At the end of each throw, a swinging steel arm in a switch mechanism must be stopped softly. Its striker, a pin 8 mm thick and 6 long, moves on a 21.5 mm radius about the origin. At rest its centre is at y = 7.35, z = -20.2. It arrives travelling toward +y and slightly upward, and must stop within 8 degrees, or 3 mm, before steel meets steel. The peak force is about 900 N. A fixed 6 mm steel pillar, parallel to the striker, passes through y = 26, z = -20. The housing wall lies below, at z = -28.5. Along the pillar there is 6.3 mm of room. The parts around it are greased, and the stop has to work for years without care. 40,000 a year.

Within 3 mm the stop has to yield, take up the blow and recover, in grease. Moulded polyurethane of 55 Shore D suits this: soft rubber would let the arm through to the steel.

The block is 6 thick, to fill the room with 0.3 of play, and is threaded on the pillar, so it needs no fastener. Its nose reaches to y = 9.85, with a saddle 1.5 deep in which the striker rests. That leaves 11.6 of material between striker and pillar, to be squeezed by about 2.5.

The nose is 8.5 high, and grows to 11 at the pillar. Because the striker also pushes upward, it tries to turn the block round the pillar. A heel 10 long stands on the housing wall and prevents this. The final hardness is to be settled by test.

The model, in build123d:

```python
"""Buffer. Threaded on a pillar, with its heel on the housing wall below. The striker rests in its saddle, and squeezes it by 2.5 at the end of a throw."""

from math import cos, radians, sin
from build123d import *

WALL = 2
ROOT_R = 0.5
SHELL_H = 30.5
ROTOR_TURN = 40
PILLAR_D, BUFFER_PILLAR = 6, (26, -20)
STRIKER_R = 21.5
STRIKER_D = 8
BUFFER_T, BUFFER_NOSE, BUFFER_SADDLE, BUFFER_H, BUFFER_HEEL = 6, 8.5, 1.5, 11, (23, 33)
LUG_ANGLE = 270 - ROTOR_TURN / 2
CUT = Mode.SUBTRACT


def about(middle, size):
    return (middle - size / 2, middle + size / 2)


def polar(radius, angle, centre=(0, 0)):
    return (centre[0] + radius * cos(radians(angle)), centre[1] + radius * sin(radians(angle)))


striker, (_, z), (front, back) = polar(STRIKER_R, LUG_ANGLE + ROTOR_TURN), BUFFER_PILLAR, BUFFER_HEEL
nose, (low, high) = striker[0] + STRIKER_D / 2 - BUFFER_SADDLE, about(z, BUFFER_H)
with BuildPart() as buffer:
    with BuildSketch(Plane.YZ) as side:
        Polygon((nose, z - BUFFER_NOSE / 2), (front, low), (front, WALL - SHELL_H), (back, WALL - SHELL_H), (back, high), (front, high), (nose, z + BUFFER_NOSE / 2), align=None)
        fillet(side.vertices(), ROOT_R)
        for at, d in ((striker, STRIKER_D), (BUFFER_PILLAR, PILLAR_D)):
            with Locations(at):
                Circle(d / 2, mode=CUT)
    extrude(amount=BUFFER_T / 2, both=True)

result = buffer.part
```
